A three-phase transformer core needs an upright limb at each end, 600 a year, to carry the flux of a coil that works at 3.45 V a turn and 50 Hz; its loads are rich in harmonics, so the flux density should stay below 1.4 T. The limb joins an upper and a lower yoke, each 110 mm high, 114 mm thick and 340 mm apart, whose ends are cut at 45° and laid in packets 1.5 mm thick, shifted alternately 5 mm to either side. A finished coil with a bore of 114 × 118 mm, wedged by 2 mm on every side, is lowered over the limb before the upper yoke is laid in.

Flux should run along the limb and turn into the yokes with little loss. Grain-oriented steel conducts it best along the rolling direction, so the strips are sheared lengthwise from insulated coil and stacked by hand.

The coil's bore less its wedges leaves 110 × 114 mm. About 120 cm² of that is iron, which gives 3.45 / (4.44 × 50 × 0.0120) = 1.3 T.

Each strip is 560 mm long on its outer edge and 340 mm on its inner one, with both ends at 45°. The flux then changes direction at the joint; a square end would send it across the grain in the corner.

Sheets of 0.3 mm keep eddy currents small. Five make a 1.5 mm packet, and 76 packets make 114 mm. Packets shift 5 mm up and down in turn, so the joints step 10 mm along the limb from packet to packet and solid sheet bridges every gap. The sides stay straight and plain for the coil to slide over.

The model, in FreeCAD:

```python
"""Core limb, drawn lying on its back: y is up, z runs through the stack and the outer edge faces +x."""

import FreeCAD as App
import Part
from FreeCAD import Vector

LIMB, STACK, LAMINATION = 110, 114, 0.3
PACKET, LAP = 5 * LAMINATION, 10  # sheets that are laid as one, and how far each packet laps the mitres of the next
WINDOW_H = 340
CORE_H = WINDOW_H + 2 * LIMB
SIDES = (-1, 1)


def interleaved(outline):
    """A stack of mitred strips. Its packets are shifted to and fro, so that each bridges the joints of its neighbours."""
    packets = []
    for i in range(round(STACK / PACKET)):
        s = SIDES[i % 2]
        points = [Vector(x, y, i * PACKET) for x, y in outline(s * LAP / 2)]
        face = Part.Face(Part.makePolygon(points + points[:1]))
        packets.append(face.extrude(Vector(0, 0, PACKET)))
    return packets[0].multiFuse(packets[1:]).removeSplitter()


a, b = CORE_H / 2, LIMB / 2

result = interleaved(lambda shift: [(x, y - shift) for x, y in ((b, -a), (b, a), (-b, a - LIMB), (-b, LIMB - a))])
Part.show(result)
```
